The long deck beams of an indoor work platform are rectangular tubes, 50 x 200 mm with a 6 mm wall and 9 mm outer corner radius, sawn square, and each open end needs closing against dirt, damp and fingers. People climb past one end, so no sharp edge may stand out beyond the tube's outline, and no load acts on the closure. Two beams a machine and six machines a year make 24.

It carries nothing, so it only has to seal and be easy to weld. A plastic plug would be cheaper to fit but could work loose and wouldn't seal for good. I use a flat plate, laser-cut from 4 mm S355 and painted with the beam.

It measures 42 x 192 mm, which is 4 mm inside the tube's outline all round. That ledge holds the fillet weld, so the bead stays within the outline and needs no grinding. The plate still laps the 6 mm wall by 2 mm, so it can't fall in while it is tacked.

The corners are rounded to 5 mm, the tube's 9 mm less the inset, and the ledge keeps the same width round the bend.

CAD program (build123d, mm):

```python
"""Beam cap."""

from collections import namedtuple
from functools import cache, wraps
from build123d import *

Stock = namedtuple("Stock", "type w h wall")  # w lies across, h stands up
DECK_BEAM = Stock("box", 50, 200, 6)
CAP_T, CAP_INSET = 4, 4


def piece(make):
    """Builds a piece once, and labels it after its function."""

    @wraps(make)
    @cache
    def made():
        part = make()
        part.label = make.__name__.removeprefix("make_").replace("_", " ").capitalize()
        return part

    return made


def plate(length, width, thickness, corner=0):
    """A rectangular blank, centred, lying on z = 0."""
    with BuildPart() as blank:
        with BuildSketch():
            RectangleRounded(length, width, corner) if corner else Rectangle(length, width)
        extrude(amount=thickness)
    return blank.part


@piece
def make_beam_cap():
    return plate(DECK_BEAM.w - 2 * CAP_INSET, DECK_BEAM.h - 2 * CAP_INSET, CAP_T, 5)


result = make_beam_cap()
```
